The valves of a pneumatic wheel rim gripper sit in an open tray behind its crossbeam, and a removable cover must close the tray's two sides and underside against knocks and dust, indoors, on 40 tools a year. Measured from the beam's rear face and the height of the jaw slides, the tray runs 150 mm back, is 132 mm wide, and reaches from 46 mm above to 60.5 mm below, where its lips hold four M4 nuts, 11 mm from front and back and 90 mm apart across. An air cylinder lies across the box, its axis 27 mm behind the beam at slide height, and moves lengthwise: a 48 mm square block passes the left side, with a rod lock that stands 2 mm out of it above and below, while a 42 mm barrel passes the right with an elbow hanging to 44 mm below the axis and a hose that needs room to 85 mm behind the beam; the cover must come off with all this in place.

Nothing loads the cover but knocks, so it is a single U of 1.5 mm DC01, laser-cut, bent twice and powder-coated. Inside it measures 133 mm, which gives the tray 0.5 mm a side.

The cylinder decides the rest. Closed holes would trap it, so both ways are notches open toward the beam, and the cover slides on from behind. The left notch is 55 mm deep and 56 mm high, 4 mm clear of the block behind, and 2 mm clear of the rod lock above and below. The right one is 90 mm deep and runs from 28 mm above to 47 mm below the axis, for the elbow and its hose. Their inner corners have a 6 mm radius.

Four 5 mm holes in the floor take M4 screws from below, with 1 mm of slack for bending error. The notches leave the box open to fine dust; it is a guard, not a seal.

CAD program (CadQuery, mm):

```python
"""Valve cover.

The origin lies at the height of the slides, 75 mm behind the beam's rear face and midway across the tray:
x toward the right side, y away from the beam, z up.
"""

import cadquery as cq

VALVE_BOX_D = 150
VALVE_BOX_W = 136
VALVE_BOX_TOP = 46
VALVE_BOX_BOTTOM = -62
SHEET = 1.5
LIP_NUTS = (VALVE_BOX_D - 22, 90)  # spacing along y and x
COVER_NOTCHES = [(-1, 55, -28, 28), (1, 90, -47, 28)]  # side, depth, bottom and top of the ways for the main cylinder


def trough(width, bottom, radius):
    """A block as long as the cover, from that bottom up to its top, with rounded lower edges."""
    return (
        cq.Workplane("XY", origin=(0, 0, bottom))
        .box(width, VALVE_BOX_D, VALVE_BOX_TOP - bottom, centered=(True, True, False))
        .edges("|Y and <Z")
        .fillet(radius)
    )


cover = trough(VALVE_BOX_W, VALVE_BOX_BOTTOM, 2 * SHEET).cut(
    trough(VALVE_BOX_W - 2 * SHEET, VALVE_BOX_BOTTOM + SHEET, SHEET)
)

nut_holes = (
    cq.Workplane("XY", origin=(0, 0, VALVE_BOX_BOTTOM))
    .rarray(LIP_NUTS[1], LIP_NUTS[0], 2, 2)
    .circle(2.5)
    .extrude(2 * SHEET, both=True)
)
cover = cover.cut(nut_holes)

for side, depth, bottom, top in COVER_NOTCHES:
    notch = (
        cq.Workplane("XY")
        .box(2 * SHEET, 2 * depth, top - bottom)
        .edges("|X")
        .fillet(6)
        .translate((side * VALVE_BOX_W / 2, -VALVE_BOX_D / 2, (bottom + top) / 2))
    )
    cover = cover.cut(notch)

result = cover
```
